- Sits in the top of a small motor's bell and gives two folding propeller blades a seat to turn on. It spins with the bell at up to 9,000 rpm.
- Datum: motor axis, on the floor of the bell's recess; mm.
- Recess: 17.6 across, 0.9 deep. The 2 mm shaft ends flush with the rim.
- Blade screws: two steel shoulder screws, shoulder 2.5 x 5.2, seated on the recess floor at radius 6, opposite each other. They carry the blades' pull.
- Blade eyes: 6.4 across, 4 high under the screw head; they must swing freely and clear the bell's rim.
- The floor has four cooling openings, 3.4 x 4.6, at radius 5.7, 33° either side of the line square to the screws. Keep them open.
- Balance matters.
- 800,000 a year.

The steel shoulders seat on the bell and carry the pull, so this piece only has to fill the recess, slide well and stay balanced. PA6 does that as a moulded disc, 17.4 mm across and 0.9 mm thick.

The blades' eyes reach 6 + 3.2 = 9.2 mm from the axis, over the bell's rim. So a pad 0.1 mm high surrounds each screw hole and lifts the eye clear of it. The shoulder is 5.2 mm long; the hub takes 1.0 and the eye 4.0, which leaves the blade 0.2 mm of play, however tight the screw.

The bore is 1.94 mm for a press on the shaft, and the screw holes are 2.6. Four openings match those in the bell. The gate needs a place where its vestige can't touch the bell, so I cut a flat there, 0.5 mm clear of the recess, and a second one opposite to keep the balance.

The model, in build123d:

```python
"""Blade hub."""

import math
from functools import cache
from build123d import *

PIN_DRAFT = 0.6  # degrees, post()'s default; this part's pads and holes are straight
GATE_FLAT = 0.5  # room for a gate's vestige
GAP = 0.1  # between disc and recess on each side; also the pads' height, and the play across the screw holes
SHAFT_D = 2
BELL_RIM = 17.6
HUB_T, POST_R = 0.9, 6
HUB_VENT_R, HUB_VENT_ANGLE, HUB_VENT = 5.7, 33, (3.4, 4.6)
SHOULDER_D = 2.5


def post(at, root, tip, d, draft=PIN_DRAFT):
    """An upright boss or core pin, d across at its tip."""
    plane, high = Plane((*at[:2], root), z_dir=(0, 0, math.copysign(1, tip - root))), abs(tip - root)
    return Solid.make_cone(d / 2 + high * math.tan(math.radians(draft)), d / 2, high, plane) if draft else Solid.make_cylinder(d / 2, high, plane)


def hole(at, z0, z1, d):
    return post(at, z0, z1, d, 0)


def hub_vents():
    with BuildSketch() as vents:
        for angle in (90 - HUB_VENT_ANGLE, 90 + HUB_VENT_ANGLE):
            with PolarLocations(HUB_VENT_R, 2, angle):
                RectangleRounded(*HUB_VENT, 1.5)
    return vents.sketch


@cache
def make_hub():
    """Pressed on the motor's shaft; the blade screws' shoulders pass through it and seat on the bell."""
    with BuildPart() as hub:
        with BuildSketch():
            Circle(BELL_RIM / 2 - GAP)
            # Two flats under the blades' eyes: one keeps the gate's vestige off the bell, the other keeps the balance
            Rectangle(BELL_RIM - 2 * GATE_FLAT, BELL_RIM, mode=Mode.INTERSECT)
            Circle((SHAFT_D - 0.06) / 2, mode=Mode.SUBTRACT)
            add(hub_vents(), mode=Mode.SUBTRACT)
        extrude(amount=HUB_T)
        for at in ((POST_R, 0), (-POST_R, 0)):
            add(hole(at, HUB_T, HUB_T + GAP, SHOULDER_D + 2))
            add(hole(at, 0, HUB_T + GAP, SHOULDER_D + GAP), mode=Mode.SUBTRACT)
    return hub.part


result = make_hub()
```
